- Supports the left end of a drive cage from the side wall of a computer case, and stays behind when the cage is lifted out.
- Load: 25 N downward, half of the loaded cage.
- Datum: x from the case's centreline, y from the rear wall, z from the case's lower edge.
- Side wall: inner face x = -214, 1 thick, with countersunk M3 holes at (y, z) = (237, 146.5), (307, 146.5) and (301, 85). Its outer face must stay flush.
- Cage plate: underside z = 164, held by M4 screws from above at x = -204, y = 235 and 307.5. They are undone at each drive change.
- Cradle under that plate: begins at x = -192.
- Indoors; 3,000 a year.

A plain angle does this job: one leg on the wall, one under the cage plate. The M4 screws sit 9 mm from the upright leg, so 25 N gives 225 N mm. Over the 89 mm length in 1 mm sheet that is about 15 MPa, and no gusset is needed.

It is 1.0 mm DC01 steel, turret punched, bent once and powder coated.

The upright leg runs from z = 77 to the top, which puts 8 mm of sheet below the lowest screw. Its three M3 threads are extruded collars pointing inward, since the screws come from outside and stay in place.

The M4 screws are undone often, so they get steel clinch nuts under the top flange instead of threads in thin sheet. That flange ends at x = -197, 5 mm short of the cradle.

The model, in CadQuery:

```python
"""Cage bracket."""

import cadquery as cq

W = 430
T, R = 1, 1  # sheet and inside bend radius; the brushed break of its cut edges is left off
COLLAR = 1  # height of an extruded, tapped collar
SIDE = W / 2
CAGE_TOP = 165
SUPPORT_Y = (226, 315)
SUPPORT_LIP = 16.5
BRACKET_FOOT = 77
SIDE_HOLES = [(307, 146.5), (237, 146.5), (301, 85), (201, 85)]
CAGE_SCREW = (4, 0.7, 6, 9.4, 2.5)
FLUSH_SCREW = (3, 0.5, 5, 5, 0)
NUTS = {3: (6.3, 1.5, 4.2), 4: (7.9, 2, 5.4)}
BRACKET_HOLES = SIDE_HOLES[:3]
CAGE_HOLES = [(-204, y) for y in (235, 307.5)]

x, top = T - SIDE, CAGE_TOP - T  # outer faces of the sheet
lip_end = x + T / 2 + SUPPORT_LIP

# A sheet bent once, with its lip along the top
bracket = (
    cq.Workplane("XZ", origin=(0, SUPPORT_Y[1], 0))
    .polyline([
        (x, BRACKET_FOOT),
        (x, top),
        (lip_end, top),
        (lip_end, top - T),
        (x + T, top - T),
        (x + T, BRACKET_FOOT),
    ])
    .close()
    .extrude(SUPPORT_Y[1] - SUPPORT_Y[0])
)
bracket = bracket.edges("<X and >Z").fillet(R + T)
bracket = bracket.edges(
    cq.selectors.NearestToPointSelector((x + T, sum(SUPPORT_Y) / 2, top - T))
).fillet(R)

# Extruded, tapped collars
side = cq.Workplane("YZ", origin=(x, 0, 0))
collars = side.pushPoints(BRACKET_HOLES).circle((FLUSH_SCREW[0] + T) / 2).extrude(T + COLLAR)
taps = side.pushPoints(BRACKET_HOLES).circle(FLUSH_SCREW[0] / 2).extrude(T + COLLAR)
bracket = bracket.union(collars).cut(taps)

# Holes for clinch nuts
nut_holes = (
    cq.Workplane("XY", origin=(0, 0, top))
    .pushPoints(CAGE_HOLES)
    .circle(NUTS[CAGE_SCREW[0]][2] / 2)
    .extrude(-T)
)
result = bracket.cut(nut_holes)
```
